A robot arm's flat mounting plate has to be screwed to the round side rail of a wheelchair seat, and I need the piece that goes between them at each of two screws. From the rail's axis: the rail's bare steel is at 15 mm radius and is then powder coated, the plate's face at 20 mm to the side. The M8 screw runs square to the plate, through the rail's axis, into a thread already inside the rail, and is drawn up to 12 kN. The stretched arm pulls with up to 2 kN. Keep below the seat's sheet, which lies 15 mm above the axis; the plate's edge is at the same height. Along the rail there are 40 mm free. The rail must not be dented or its paint cut. Four pieces a year, used indoors and out.

The screw would press a flat plate onto a round tube along one line, and the arm could rock on it. The saddle turns that line into a surface: one side is flat, the other is hollowed to 30.3 mm across, to fit the painted rail.

It is 28 mm high and 24 mm long, so its top stays 1 mm under the seat's sheet. A hollow of the bare rail's 30 mm would spread 12 kN over its whole face, at about 22 MPa, but only on bare steel: a coat of some 0.08 mm makes the rail about 30.16 mm across, so that hollow would bear on its two long edges and cut the paint. At 30.3 mm the hollow bears on a strip about 12 mm wide along the crown instead. All its edges are rounded by 0.5 mm, also round the screw's hole. That leaves 12 x 23 mm less a 10 mm circle, about 197 mm2, so the strip bears some 61 MPa, a quarter of the mild steel's yield. The saddle is 4.85 mm thick at the crown, which with the paint fills the 5 mm between bare rail and plate to within 0.1 mm, and its flanks reach 7 mm down round the rail, which stops it from turning on its screw.

A 9 mm cross hole passes the M8 screw. Aluminium 6061-T6 bears the pressure easily and is light. With four a year, milling the outline and hollow from bar, cross-drilling and then rounding the edges by hand is the plainest way.

The part in FreeCAD (millimetres):

```python
"""Mount saddle. Lies between the seat rail, whose axis is z, and the mount plate."""

import FreeCAD as App
import Part
from FreeCAD import Vector

CLEAR = {2: 2.4, 2.5: 2.9, 3: 3.4, 4: 4.5, 5: 5.5, 6: 6.6, 8: 9, 10: 11}
SHOULDER_AT = (375, -425, 364)  # where the arm's first two joint axes meet, on the chair; the first number is to its side
THICK = 10
MOUNT_FACE = -95  # from there, sideways, to the plate's face that is turned away from the saddle
SADDLE = (12, 28, 24)
RAIL_X = 250
RAIL = (30, 2)
HOLLOW, ROUNDING = RAIL[0] + 0.3, 0.5  # room for the rail's powder coat, 0.08 mm thick; radius of the edges that could cut it
X = Vector(1, 0, 0)
Z = Vector(0, 0, 1)

SADDLE_CROWN = SHOULDER_AT[0] + MOUNT_FACE - THICK - RAIL_X  # from the rail's axis to the mount plate

depth, height, length = SADDLE
saddle = Part.makeBox(depth, height, length, Vector(SADDLE_CROWN - depth, -height / 2, 0))
rail = Part.makeCylinder(HOLLOW / 2, 3 * length, Vector(0, 0, -length), Z)
saddle = saddle.cut(rail.rotated(Vector(0, 0, 0), Z, 180))  # turned, so that the cylinder's seam lies outside the saddle
saddle = saddle.cut(Part.makeCylinder(CLEAR[8] / 2, depth, Vector(SADDLE_CROWN - depth, 0, length / 2), X))

hollow = [f for f in saddle.Faces
          if isinstance(f.Surface, Part.Cylinder) and abs(f.Surface.Radius - HOLLOW / 2) < 1e-4][0]
tips = [e for e in saddle.Edges
        if abs(e.CenterOfMass.x - (SADDLE_CROWN - depth)) < 0.01 and e.BoundBox.ZLength < 0.01]
saddle = saddle.makeFillet(ROUNDING, hollow.Edges + tips)  # with the ends of the flanks' tips

result = saddle
Part.show(result)
```
